- Takes up play in the greased sliding spline of a steering shaft, and gives enough drag to keep the length that a fitter sets.
- It lies in a pocket of the inner shaft, 39 mm long and 6 mm wide, with round ends of 3 mm radius and a flat floor 7.88 mm from the shaft's axis.
- It presses outward on a flat steel land in the tube, 10.6 mm from the same axis. The land slides over it by up to 80 mm, in both directions.
- Drag wanted: at least 40 N at a friction of 0.1. The spring's force acts twice, on the land and on the spline teeth opposite.
- Sealed in grease; warm engine bay.
- 50,000 a year.

Forty newtons of drag over two faces at 0.1 calls for at least 200 N from a gap only 2.72 mm high. A coil won't give that here, but a bow of flat spring-steel wire will.

The wire is 5.5 x 1.5 mm, which leaves 0.5 mm in the pocket's width. The bow stands on its two ends, 34.2 mm apart, and its corners would meet the pocket's round ends only at 35.4 mm, so it has room to lengthen as it flattens. As a beam loaded in the middle it has a rate of 48 × 206,000 × 1.55 / 34.2³ = 380 N/mm. It is made 0.6 mm higher than it sits, which gives about 230 N and 46 N of drag. The bending stress is about 950 MPa, which suits spring wire.

The crest is one wide bend of 40 mm radius between straight legs, so it slides along the land either way without digging in. The wire is bent, held at about 250 °C for half an hour, then tumbled to take off burrs. The heat relieves the stress left by bending; without it the spring would set, as the load works against the bend.

CAD program (FreeCAD, mm):

```python
"""Slide spring. Stands on its ends in the shaft's pocket and presses its crest on the tube's land"""

from math import cos, radians, sin
import FreeCAD as App
import Part
from FreeCAD import Vector

LEAF_W = 5.5
LEAF_T = 1.5
LEAF_LEG = 14
LEAF_R = 40
LEAF_BEND = 9


def leaf_path(offset=0):
    """The middle line of the slide spring as it sits, with its crest at the origin, or a line offset outward from it."""
    half = radians(LEAF_BEND / 2)
    r = LEAF_R + offset
    knee = Vector(r * sin(half), r * cos(half) - LEAF_R, 0)
    foot = knee + Vector(cos(half), -sin(half), 0) * LEAF_LEG
    return [Vector(-foot.x, foot.y, 0), Vector(-knee.x, knee.y, 0), Vector(0, offset, 0), knee, foot]


top = leaf_path(LEAF_T / 2)
bottom = leaf_path(-LEAF_T / 2)
outline = Part.Wire([
    Part.LineSegment(top[0], top[1]).toShape(),
    Part.Arc(top[1], top[2], top[3]).toShape(),
    Part.LineSegment(top[3], top[4]).toShape(),
    Part.LineSegment(top[4], bottom[4]).toShape(),
    Part.LineSegment(bottom[4], bottom[3]).toShape(),
    Part.Arc(bottom[3], bottom[2], bottom[1]).toShape(),
    Part.LineSegment(bottom[1], bottom[0]).toShape(),
    Part.LineSegment(bottom[0], top[0]).toShape(),
])
leaf = Part.Face(outline).extrude(Vector(0, 0, LEAF_W))
leaf.translate(Vector(0, 0, -LEAF_W / 2))

result = leaf
Part.show(result)
```
